A lift rail is held to a square aluminium tube, 20 mm outside with 2 mm walls, by M4 bolts that cross the tube. Tightened directly, a bolt would squeeze the hollow tube and then work loose. Your part goes round the bolt and makes the nut clamp the rail to the near wall alone.

The near wall has a 4.5 mm hole. The hole in the far wall will be drilled to suit you, up to 10 mm. The nut is 7 mm across flats and should end up at the far wall's outer face. Each bolt pulls 2.5 kN. The tube stands outdoors in salt air. 48 a year are needed.

The force must pass from the nut to the inside of the near wall without touching the far one. So the sleeve goes right through the far wall, and its length is 20 − 2 = 18 mm.

The bore is 4.5 mm for the M4 bolt. The outside is 8 mm, which covers the nut's flats and still leaves a good wall in the tube. Drill the far wall 8.5 mm, so that the sleeve passes freely. After the 0.3 mm chamfers, the end on the near wall bears on about 22.6 mm²: 2,500/22.6 = 111 MPa. Aluminium 6061-T6 takes that, and so does the wall under it. It is also the tube's kind of metal, so salt finds no galvanic pair between the two.

It is turned from 10 mm bar, with both ends alike.

The nut's end is not yet right. An M4 nut's flat face may be as small as 5.9 mm across, and the chamfer opens the bore to 5.1 mm. That leaves 6.9 mm², or 362 MPa, where 6061-T6 yields at about 276 MPa. Before the sleeve is made, the chamfer on the bore must shrink from 0.3 to at most 0.1 mm, a mere deburring: then 10.0 mm² carry 250 MPa. The outer chamfers can stay.

The part in CadQuery (millimetres):

```python
"""Crush sleeve. Passes through the tube's far wall, so that the nut clamps the rail to the near one."""

import cadquery as cq

CLEAR = {3: 3.4, 4: 4.5, 5: 5.5, 6: 6.6, 10: 10.5, 12: 13}
TUBE = 20
TUBE_WALL = 2
CRUSH_D = 8
outer = CRUSH_D
inner = CLEAR[4]
length = TUBE - TUBE_WALL
edge = 0.3

piece = cq.Workplane("XY").circle(outer / 2).circle(inner / 2).extrude(length)
if edge:
    piece = piece.edges("%CIRCLE").chamfer(edge)

result = piece
```
